- Locks a plug-in drone arm in its collar. The crew works it with their fingers at every transport.
- Datum: the outer surface of the arm tube, 25 mm in diameter with a 1.5 mm wall. The tube has a 3.1 mm radial hole.
- The aluminium collar round it has an M5 thread in line with that hole. Its outside is 4.25 mm above the datum.
- The tube has 0.1 mm of play in the collar, which must not rattle in flight.
- Motor leads run inside the tube, so nothing may stand more than 2 mm into its bore.
- The body's shell ends 25 mm to one side.
- Load: a 1.04 kg arm, propeller included, at 3 g, so 31 N along the tube.
- Rain and ash. 160 needed a year.

One screw does two jobs here. A 3 mm point, 2.5 mm long, enters the tube's hole and stands 1 mm into the bore. The end of the M5 thread behind it presses on the tube and takes up the play.

Shear is small: 31 N over 7.1 mm² is 4.4 MPa. Wear from repeated use matters more, so the screw is turned from stainless 1.4542, aged to 40 HRC. Blackened 42CrMo4 would be hard enough too, but does not meet the rain and ash: blackening keeps rust off only while it is oiled, and a rusty screw seizes in the collar.

The thread is 5.5 mm long and fills the collar's 4.2 mm wall. A 3.8 mm relief follows it. A 5.5 mm stem then carries the 16 mm grip clear of the collar, starting 14 mm above the tube. The whole screw is 28.5 mm long.

Tightened by fingers alone, the screw could shake loose: about three turns, 2.5 mm at a pitch of 0.8 mm, free the arm in flight. So a stainless spring goes between the collar and the grip's flat underside: 8 mm outside, 1 mm wire, five working coils, 15 mm long when free. Squeezed to 9.75 mm it loads the thread with 27 N, and still with 14 N when the point leaves the hole. It is a piece of its own, and the model below is the screw alone.

The grip's size comes from wet fingers that pinch it with 40 N at a friction of 0.2. They turn a smooth 7.5 mm grip with only 0.06 N m, and one of 16 mm with 0.13 N m. A straight knurl of 32 grooves, 0.6 mm deep, adds to that.

The part in CadQuery (millimetres):

```python
"""Lock screw, of stainless steel 1.4542 aged to 40 HRC."""

import math

import cadquery as cq

LOCK_POINT, LOCK_THREAD = 2.5, 5.5
GRIP_R, GRIP_Z, GRIP_TOP = 8, 14, 26  # the spring bears on the grip's flat underside
KNURL, KNURL_SIDE = 32, 0.8  # number of V grooves, and the side of the square that cuts them
LOCK_SCREW = [(1.2, -LOCK_POINT), (1.5, 0.3 - LOCK_POINT), (1.5, 0), (2.1, 0), (2.5, 0.4), (2.5, LOCK_THREAD), (1.9, LOCK_THREAD), (1.9, LOCK_THREAD + 1.6), (2.75, LOCK_THREAD + 1.6), (2.75, GRIP_Z),
              (GRIP_R - 1, GRIP_Z), (GRIP_R, GRIP_Z + 1), (GRIP_R, GRIP_TOP - 1), (GRIP_R - 1, GRIP_TOP)]

screw = (
    cq.Workplane("XZ")
    .polyline([(0, -LOCK_POINT), *LOCK_SCREW, (0, LOCK_SCREW[-1][1])])
    .close()
    .revolve(360, (0, 0, 0), (0, 1, 0))
)
grooves = (
    cq.Workplane("XY", origin=(0, 0, GRIP_Z))
    .polarArray(GRIP_R, 0, 360, KNURL)
    .polygon(4, KNURL_SIDE * math.sqrt(2))
    .extrude(GRIP_TOP - GRIP_Z)
)

result = screw.cut(grooves)
```
